- Locks two push-in tube cartridges, one above the other, in a plastic base; a fitter must be able to pull it out again.
- Goes in from above. Datum: the ledge on top of the base.
- Cartridge axes: 13.5 and 31.3 mm below the ledge; at one place 8.5 and 21.5 mm.
- Each cartridge is 8 mm across, with a groove 1.3 mm wide and 6.2 mm in bottom diameter.
- Slots in the base run down both sides of the cartridges, to 41.5 mm below the ledge at the shallowest.
- A groove in the ledge, 1.4 mm wide and 1.5 mm deep, joins the two slots. Its middle lies 3 mm behind the base's front face.
- The next pair of cartridges is 10.6 mm away.
- Air pushes each cartridge outwards: 35 N at 7 bar, 106 N at proof pressure.
- Indoor machine use, splash water. 100,000 a year.

A U of round wire can pass both sides of two cartridges at once, so one bent piece locks the pair. Stainless steel 304 wire stands the splash water and stays springy.

The wire is 1.2 mm thick, to enter the 1.3 mm groove. At proof pressure two legs share 106 N. Each bridges 3.5 mm of the cartridge's bore, so it bends with about 53 × 3.5 / 8 = 23 N·mm, or 23 / 0.17 mm³ = 140 MPa, which spring wire stands easily.

The legs stand 7.2 mm apart between centres, which leaves 6.0 mm inside. They spring 0.1 mm outwards on each side of the 6.2 mm groove, and that grip keeps the staple from working loose.

At 8.4 mm over the wires, neighbouring staples clear each other by 2.2 mm. The 39 mm legs reach 7.7 mm past the lower axis and stop short of the slot's end. The bends have a 1.8 mm centreline radius, and the bridge lies half sunk in the ledge's groove.

The groove leaves only 0.1 mm on each side of the wire, so with the groove alone no tool gets under the bridge and a fitter can't pull the staple out. The base's designer is therefore asked for a notch at the middle of each bridge, 3 mm wide and 2 mm deep, from the front face to the groove's rear wall, 3.7 mm back. That leaves 1.4 mm under the wire, where a small screwdriver can lift it. The bridge is straight for 3.6 mm, so it spans the notch.

The model, in CadQuery:

```python
"""Small staple."""

import cadquery as cq

SMALL = dict(tube=4, body=8, ring=7.6, groove=6.2, zs=(30, 12.2))  # ISO 14743 push-in ports
STAPLE_WIRE = 1.2
STAPLE_L = 39
STAPLE_R = 1.8


def leg_x(port):
    return (port["groove"] + STAPLE_WIRE) / 2 - 0.1  # the staple's legs spring against the groove


port = SMALL

x = leg_x(port)
path = (
    cq.Workplane("XZ")
    .moveTo(-x, -STAPLE_L)
    .lineTo(-x, -STAPLE_R)
    .tangentArcPoint((STAPLE_R, STAPLE_R))
    .lineTo(x - STAPLE_R, 0)
    .tangentArcPoint((STAPLE_R, -STAPLE_R))
    .lineTo(x, -STAPLE_L)
)
staple = (
    cq.Workplane("XY", origin=(-x, 0, -STAPLE_L))
    .circle(STAPLE_WIRE / 2)
    .sweep(path)
)

result = staple
```
